A swinging drawer handle hangs between two of these posts. There are six handles to a chest, so 120,000 posts a year. Take the drawer's face as the datum, and the handle's middle for sideways positions.

The post's axis is 15 mm from the middle. The handle's ends are round, 2 mm thick and straight from 11 to 14.7 mm; they turn on an axis 2.4 mm in front of the face and must not slip out. Inside 11 mm the handle bends away, so the post must stay clear of that. The drawer front is 8 mm of hardwood with a 2.3 mm hole through it, and a lining lies flat against its rear. A jerk on the handle puts 15 N outward on each post. The post must not turn or work loose, and it is touched daily.

At this volume the post is cold-headed from C260 brass wire, which forms the ball and shank without waste. The ball is 5.6 mm across, cut flat where it seats on the drawer.

A blind side hole of 2.3 mm, drilled to the ball's centre, gives the handle's end 0.3 mm of play to turn. The end enters by 2.25 mm. With only 0.3 mm of end play, at least 1.95 mm always stays engaged, so the posts trap the handle once both are in.

The shank is 2.4 mm thick and 7.5 mm long, so it stops 0.5 mm short of the lining. A point, 0.8 mm long and tapering to 1.8 mm, guides it into the hole. A knurl rolled on 6 mm of the shank bites the wood against pull and turning. Its hold is estimated at 45 mm² x 5 MPa x 0.4 = 90 N, still to be tested. Clear varnish keeps the brass from tarnishing.

The part in FreeCAD (millimetres):

```python
"""Post. Seat at z = 0, shank below it, the bail's eye toward +x."""

import FreeCAD as App
import Part
from FreeCAD import Vector

BALL_D, BALL_Z = 5.6, 2.4
SHANK_D = 2.4
SHANK_L = 7.5
LEAD_D, LEAD_L = 1.8, 0.8  # the shank's pointed end
EYE_D = 2.3

ball = Part.makeSphere(BALL_D / 2, Vector(0, 0, BALL_Z)).common(
    Part.makeBox(2 * BALL_D, 2 * BALL_D, 2 * BALL_D, Vector(-BALL_D, -BALL_D, 0))
)

lead = Part.makeCone(LEAD_D / 2, SHANK_D / 2, LEAD_L, Vector(0, 0, -SHANK_L))
shank = Part.makeCylinder(SHANK_D / 2, SHANK_L - LEAD_L, Vector(0, 0, LEAD_L - SHANK_L))

eye = Part.makeCylinder(EYE_D / 2, BALL_D, Vector(0, 0, BALL_Z), Vector(1, 0, 0))

post = ball.multiFuse([shank, lead]).cut(eye)

result = post
Part.show(result)
```
